A 109 g toy quadcopter should bounce off a wall at 0.5 m/s, which puts about 14 mJ into one propeller guard. The guard sits on a flat at the end of the arm; heights are from that flat. A round turret, 8.3 mm across at its foot, rises 4 mm on the rotor's axis. At 7.4 mm from the axis there is a pilot hole for a 1.4 x 6 mm screw, straight outward along the arm, and two 2.1 mm holes, 3.1 mm deep, at 69 degrees to either side.

The propeller reaches 62 mm out. Its hub starts 6.1 mm up, its blades sweep as low as 10 mm near the hub, and their tips run between 17.6 and 20.3 mm. Only the side away from the aircraft needs guarding. Customers replace it with a screwdriver, and we need 400,000 a year.

A guard that bends and recovers beats a stiff one that cracks, so it is polypropylene. The rail is 1.8 mm wide and 4.4 mm deep, at 70 mm radius, which leaves 7 mm to give before it reaches the tips' circle. It spans 138 degrees on three spokes.

The spokes must pass under the blades, so they run out nearly flat to 50 mm and then climb about 11 mm to the rail, whose top ends just below the tips. They are about 4.5 mm deep but only 2.3 mm wide at the collar, as depth resists bending up and down for little mass. The middle spoke widens to about 9 mm where it meets the rail and spreads a bump.

The collar is open toward the aircraft and fits round the turret. Two 1.9 mm pegs stop it turning, so one screw is enough. Blind holes above the pegs core out the thick lugs. The tool's parting line follows the climb of the spokes, without slides.

CAD program (build123d, mm):

```python
"""Guard. The rotor's axis is z, x points outward along the arm, and the flat that the guard sits on is at z = 68.9."""

import math
from build123d import *

TOP = (Align.CENTER, Align.CENTER, Align.MAX)
PLAY = 0.2  # clearance of the pegs in their holes, on the diameter
CLEAR_D = 1.6
WELL_D = 3.1
TURRET_D = 8.4
GUARD_R, GUARD_KNEE, GUARD_ANGLE, GUARD_CORNER, RAIL_W = 70, 50, 69, 4.5, 1.8
GUARD_RISE = [
    (0, 70.9, 4.6, 2.3, 2.3, 4.6), (GUARD_KNEE, 72.8, 3.8, 2.1, 2.1, 3.8), (53, 73, 3.8, 2.1, 2.1, 3.8), (57, 74.1, 4.1, 2.1, 2.1, 4.1),
    (63, 78.8, 4.8, 2.1, 2.3, 4.6), (66, 81.6, 4.7, 2, 3.6, 3.9), (68.8, 83.6, 4.4, RAIL_W, 8, 3.1), (75, 83.6, 4.4, RAIL_W, 20, 3.1),
]
GUARD_SEAT, COLLAR_H, LUG_R, LUG_D = 68.9, 4.6, 7.4, 5.2
PEG_D, PEG_L, GUARD_WELL = 2.1, 2.6, 2.1


def polar(radius, degrees, z=0.0):
    return Vector(radius * math.cos(math.radians(degrees)), radius * math.sin(math.radians(degrees)), z)


def between(table, at, column=1):
    """The straight-line value of a table's column at a place in its first column."""
    for low, high in zip(table, table[1:]):
        if at <= high[0]:
            break
    return low[column] + (high[column] - low[column]) * (at - low[0]) / (high[0] - low[0])


def bar(path, step, sizes):
    """A rod with upright flanks and round edges over a flat path; sizes(point, way) gives its level, width and depth."""
    sections, count = [], max(round(path.length / step), 1)
    for k in range(count + 1):
        point, way = path.position_at(k / count), path.tangent_at(k / count)
        level, width, depth = sizes(point, way)
        outline = Wire.make_rect(width, depth)
        outline = outline.fillet_2d(min(0.38 * width, 0.32 * depth), outline.vertices())
        sections.append(Plane((point.X, point.Y, level), x_dir=(-way.Y, way.X, 0), z_dir=way) * outline)
    return Solid.make_loft(sections)


turn_at = GUARD_ANGLE - math.degrees(math.asin(GUARD_CORNER / (GUARD_R - GUARD_CORNER)))
spoke_end = math.sqrt((GUARD_R - GUARD_CORNER) ** 2 - GUARD_CORNER**2)
with BuildLine() as climb:
    Line(polar(GUARD_KNEE, GUARD_ANGLE), polar(spoke_end, GUARD_ANGLE))
    RadiusArc(polar(spoke_end, GUARD_ANGLE), polar(GUARD_R, turn_at), GUARD_CORNER)
size = lambda point, column: between(GUARD_RISE, point.length, column)
outer = lambda p, way: (size(p, 1), size(p, 3), size(p, 2))
middle = lambda p, way: (size(p, 1), size(p, 4), size(p, 5))
flat = bar(Edge.make_line((LUG_R, 0), (GUARD_KNEE, 0)), GUARD_KNEE, outer)
side = [flat.rotate(Axis.Z, GUARD_ANGLE), bar(climb.wire(), 2, outer)]
with BuildPart() as guard:
    with BuildSketch(Plane.XZ.rotated((0, 0, -turn_at))):
        with Locations((GUARD_R, GUARD_RISE[-1][1])):
            RectangleRounded(RAIL_W, GUARD_RISE[-1][2], 0.38 * RAIL_W)
    revolve(axis=Axis.Z, revolution_arc=2 * turn_at)
    for part in (bar(Edge.make_line((GUARD_KNEE, 0), (GUARD_R - 0.3, 0)), 2, middle), flat, *side[::-1], *(half.mirror(Plane.XZ) for half in side[::-1])):
        add(part)
    with BuildSketch(Plane.XY.offset(GUARD_SEAT)):
        Circle(LUG_R)
        with PolarLocations(LUG_R, 3, -GUARD_ANGLE, 3 * GUARD_ANGLE):
            Circle(LUG_D / 2)
        Circle(TURRET_D / 2 + 0.1, mode=Mode.SUBTRACT)
        Polygon((0, 0), (-10, 12), (-10, -12), align=None, mode=Mode.SUBTRACT)
    extrude(amount=COLLAR_H)
    with Locations(*(polar(LUG_R, angle, GUARD_SEAT) for angle in (-GUARD_ANGLE, GUARD_ANGLE))):
        Cylinder((PEG_D - PLAY) / 2, PEG_L, align=TOP)
    chamfer(guard.faces().group_by(Axis.Z)[0].edges(), 0.3)
    with Locations((LUG_R, 0, GUARD_SEAT + COLLAR_H)):
        CounterBoreHole(CLEAR_D / 2, WELL_D / 2, GUARD_WELL, COLLAR_H + 1)
    with Locations(*(polar(LUG_R, angle, GUARD_SEAT + COLLAR_H) for angle in (-GUARD_ANGLE, GUARD_ANGLE))):
        Hole(PEG_D / 2, GUARD_WELL)

result = guard.part
```
